- Holds the spindle of a 500 g solder reel at one end only, so that reels can be changed from the other side.
- Datum: base's top face, midway between two 4.5 mm holes. The holes are 14 mm apart, in a row square to the spindle; screws come from below through 15 mm of plate.
- Spindle: axis at height 52, level with the opening through which the reel passes. It has an M6 stud, 10 mm long, and a shoulder 18.6 mm across.
- The reel is 58 mm across. Its flange turns 5.25 mm to the left of the row of holes.
- Load: a full reel weighs 520 g; pushing a new one home may put 50 N along the spindle.
- Yearly need: 300.

The turning flange leaves 5.25 mm beside the row of screws. A post 10 mm thick, centred on that row, clears it by 0.25 mm and gives the spindle's stud its full 10 mm of M6 thread.

The post is 24 mm wide and 64 mm high, so there are 12 mm of metal around the spindle's axis and its shoulder rests wholly on the face.

Pushing a reel home is the worst case: 50 N × 52 mm = 2.6 Nm at the foot. That is 6.5 MPa in the post and, with the screws only 5 mm from the tipping edge, about 260 N in each. Two M4 threads, 12 mm deep, bear that easily.

Such loads ask for no more than aluminium 6061. The block is cut from flat bar, drilled and tapped from two sides, tumbled and anodised.

The model, in OpenSCAD:

```openscad
// Reel post. x runs to the right from the face on which the spindle's shoulder rests; the brief's datum lies at x = 5.

$fn = 96;

PITCH = [[4, 0.7]];
FEED_T = 10;
REEL_Z = 52;
POST_PITCH = 14;
eps = 0.01;

module tapped(points, m, depth) {
    pitch = lookup(m, PITCH);
    for (p = points)
        translate(p) {
            // thread
            translate([0, 0, -eps])
                cylinder(d = m, h = depth + eps);
            // drill
            cylinder(d = m - pitch, h = depth + 3 * pitch);
        }
}

module post() {
    difference() {
        translate([0, -(POST_PITCH + 10) / 2, 0])
            cube([FEED_T, POST_PITCH + 10, REEL_Z + 12]);

        translate([-eps, 0, REEL_Z])
            rotate([0, 90, 0])
                cylinder(d = 6, h = FEED_T + 2 * eps);

        tapped([for (y = [-POST_PITCH / 2, POST_PITCH / 2]) [FEED_T / 2, y, 0]], 4, 12);
    }
}

post();
```
